Two stacked battery packs, 2.64 kg together, ride at the front of a drone's body. This shelf bears them. It also stops the cargo box behind them from sliding forward.

Datum: front face of the bulkhead, centre line, underside of the packs; mm.
- Bulkhead: plywood, 3 thick, with a slot 40.3 wide and 3.3 high just below the packs' underside.
- Body: 187.6 wide inside; its floor is 15.8 below the packs.
- Packs: 168 wide, 65 deep, against the bulkhead. Two 20 mm straps pass under the shelf at ±55.
- The front cover's rim reaches in to 51 ahead of the bulkhead.
- Cargo box: front face 21 behind the bulkhead's front face, its floor level with the slot.
- Cooling air rises from slots in the floor.
- Load: 80 N down, in a 3 g landing.

One per aircraft, 20 aircraft a year.

A flat shelf with one slot to fit is a laser job: 3 mm birch plywood, as stiff as it needs to be and without tooling.

It is 187.3 wide, so its ends can be glued to the body's walls, and 50 deep, which leaves 1 to the cover's rim. The packs overhang by 15, and the straps hold them.

A tab 40 wide passes the bulkhead's slot and ends 20.7 behind its front face, 0.3 short of the cargo box. So the same tab locks the shelf in the bulkhead and stops the box.

Between the side walls, 80 N spread over the width bends the shelf by 80 × 187/8 = 1,870 N mm. Beside the window 28 × 3²/6 = 42 mm³ is left, so the stress is 45 MPa. The face grain must run across the body to bear that.

A window 66 wide, partly filled by the tab's root, lets cooling air up to the packs.

The part in CadQuery (millimetres):

```python
"""Battery tray. Its underside is z = 0, so the packs' underside, the datum, is z = 3; y runs aft from the bulkhead's front face."""

from functools import cache
import cadquery as cq

PLY = 3  # birch aircraft plywood
GLUE = 0.3  # bond lines at both ends together
POD_W = 190
WALL = 1.2
POD_X = POD_W / 2
BOX = (150, 420, 78)
BOX_Y = 98
BULKHEAD_Y = -133
TRAY_L = 50
TRAY_TAB = 40
INNER_X = POD_X - WALL


@cache
def make_battery_tray():
    plate = (
        cq.Workplane("XY", origin=(0, -TRAY_L / 2, 0))
        .rect(2 * INNER_X - GLUE, TRAY_L)
        .extrude(PLY)
        .edges("|Z")
        .fillet(2)
    )
    window = (
        cq.Workplane("XY", origin=(0, -TRAY_L / 2, 0))
        .rect(66, 22)
        .extrude(PLY)
        .edges("|Z")
        .fillet(8)
    )
    tab = (
        cq.Workplane("XY")
        .rect(TRAY_TAB, 2 * (BOX_Y - BOX[1] / 2 - 0.3 - BULKHEAD_Y))  # passes the bulkhead and stops the cargo box
        .extrude(PLY)
    )
    return plate.cut(window).union(tab)


result = make_battery_tray()
```
